In a quadcopter motor this part joins the magnet ring, the shaft and the propeller. Heights count from the motor's mounting face. The steel magnet ring is 38.5 mm across from 7.5 to 24 mm, with a 40 mm lip below that; the shaft has a 6.03 mm seat above a 7.8 mm collar that ends at 28 mm; the propeller's 20 mm hub sits at 35 mm, clamped by an M5 nut with an 11 mm flange. Coils reach up to 25.7 mm inside and need air. It passes 0.69 N m from ring to propeller at about 16,000 rpm, and the hub must not slip. The yearly number is 8,000.

Ring seat and shaft bore must run true to each other, so both are turned in one chucking, from 7075-T6. Windows and serrations are milled afterwards.

The skirt is 40 mm outside with a 38.4 mm bore, which leaves a wall of 0.8 mm. The ring is 0.1 mm larger and holds by its press fit. A ledge at 24.5 mm stays 0.5 mm above it, so the ring seats on its lip.

The crown has five pairs of spokes, each 1.4 mm wide. The two of a pair start together at the boss and spread to the rim, so torque pulls one and pushes the other instead of bending them. The openings between them let air through to the coils.

The 14 mm boss is 7 mm long and is clamped between the shaft's collar and the propeller. Its top has 20 grooves, 0.35 mm deep, that bite into the plastic hub.

CAD program (CadQuery, mm):

```python
"""Bell."""

import math
import cadquery as cq

BEARING_BORE = 6
LEAD_IN = 0.3
BELL_D, BELL_LOW, BELL_RIM, BELL_EDGE, BELL_BORE = 40, 7.5, 28.3, 0.8, 38.4
RIM_D, BOSS_D, BOSS_FOOT, SEAT_Z, FACET = 35, 14, 31, 35, 1.7
SERRATIONS, SERRATION_DEEP = 20, 0.35  # they bite into the propeller's hub, so that it can't slip and undo its nut
ROOF_Z, ROOF_EDGE_Z, RING_TOP = 28, 26.3, 24
SPOKE_PAIRS, SPOKE_W, SPOKE_SPREAD, WINDOW_IN, WINDOW_OUT, WINDOW_R, EYE_R = 5, 1.4, 14, 8.3, 17.2, 1.4, 0.85


def polar(radius, angle):
    """The point at a radius and an angle in radians."""
    return radius * math.cos(angle), radius * math.sin(angle)


def bell_windows():
    """The openings between the twin spokes: a wide one, and an eye inside a pair."""
    root = BOSS_D / 2
    end_x, end_y = polar(RIM_D / 2, math.radians(SPOKE_SPREAD))
    lean = math.atan2(end_y, end_x - root)

    def spoke_side(radius, side):
        """The angle at which a side of the spoke crosses a radius."""
        return lean + math.asin((side * SPOKE_W / 2 - root * math.sin(lean)) / radius)

    middle = math.pi / SPOKE_PAIRS
    inner, outer = spoke_side(WINDOW_IN, 1), spoke_side(WINDOW_OUT, 1)
    wide = (
        cq.Workplane("XY")
        .moveTo(*polar(WINDOW_IN, inner))
        .lineTo(*polar(WINDOW_OUT, outer))
        .threePointArc(polar(WINDOW_OUT, middle), polar(WINDOW_OUT, 2 * middle - outer))
        .lineTo(*polar(WINDOW_IN, 2 * middle - inner))
        .threePointArc(polar(WINDOW_IN, middle), polar(WINDOW_IN, inner))
        .close()
        .extrude(SEAT_Z)
        .edges("|Z")
        .fillet(WINDOW_R)
    )
    corner = spoke_side(WINDOW_OUT, -1)
    eye = (
        cq.Workplane("XY")
        .moveTo(root + SPOKE_W / 2 / math.sin(lean), 0)
        .lineTo(*polar(WINDOW_OUT, -corner))
        .threePointArc((WINDOW_OUT, 0), polar(WINDOW_OUT, corner))
        .close()
        .extrude(SEAT_Z)
        .edges("|Z")
        .fillet(EYE_R)
    )
    return wide, eye


r, bore, shaft = BELL_D / 2, BELL_BORE / 2, BEARING_BORE / 2
wide, eye = bell_windows()
bell = (
    cq.Workplane("XZ")
    .polyline([
        (bore + LEAD_IN, BELL_LOW), (r, BELL_LOW), (r, BELL_RIM - BELL_EDGE), (r - BELL_EDGE, BELL_RIM),
        (RIM_D / 2, BELL_RIM), (BOSS_D / 2, BOSS_FOOT), (BOSS_D / 2, SEAT_Z - LEAD_IN), (BOSS_D / 2 - LEAD_IN, SEAT_Z),
        (shaft, SEAT_Z), (shaft, ROOF_Z + LEAD_IN), (shaft + LEAD_IN, ROOF_Z), (BOSS_D / 2, ROOF_Z),
        (RIM_D / 2, ROOF_EDGE_Z), (RIM_D / 2, RING_TOP + 0.5), (bore, RING_TOP + 0.5), (bore, BELL_LOW + LEAD_IN),
    ])
    .close()
    .revolve(360, (0, 0, 0), (0, 1, 0))
)

# facets of the rim, between the pairs of spokes
facet = (
    cq.Workplane("XY")
    .box(4 * FACET, BELL_D, FACET, centered=(True, True, False))
    .rotate((0, 0, 0), (0, 1, 0), 45)
    .translate((r - FACET, 0, BELL_RIM))
    .rotate((0, 0, 0), (0, 0, 1), 180 / SPOKE_PAIRS)
)
for k in range(SPOKE_PAIRS):
    for tool in (wide, eye, facet):
        bell = bell.cut(tool.rotate((0, 0, 0), (0, 0, 1), 360 / SPOKE_PAIRS * k))

serration = (
    cq.Workplane("XY")
    .box(BOSS_D / 2 - shaft + 2 * LEAD_IN, SERRATION_DEEP * math.sqrt(2), SERRATION_DEEP * math.sqrt(2))
    .rotate((0, 0, 0), (1, 0, 0), 45)
    .translate((BOSS_D / 4 + shaft / 2, 0, SEAT_Z))
)
for k in range(SERRATIONS):
    bell = bell.cut(serration.rotate((0, 0, 0), (0, 0, 1), 360 / SERRATIONS * k))

result = bell
```
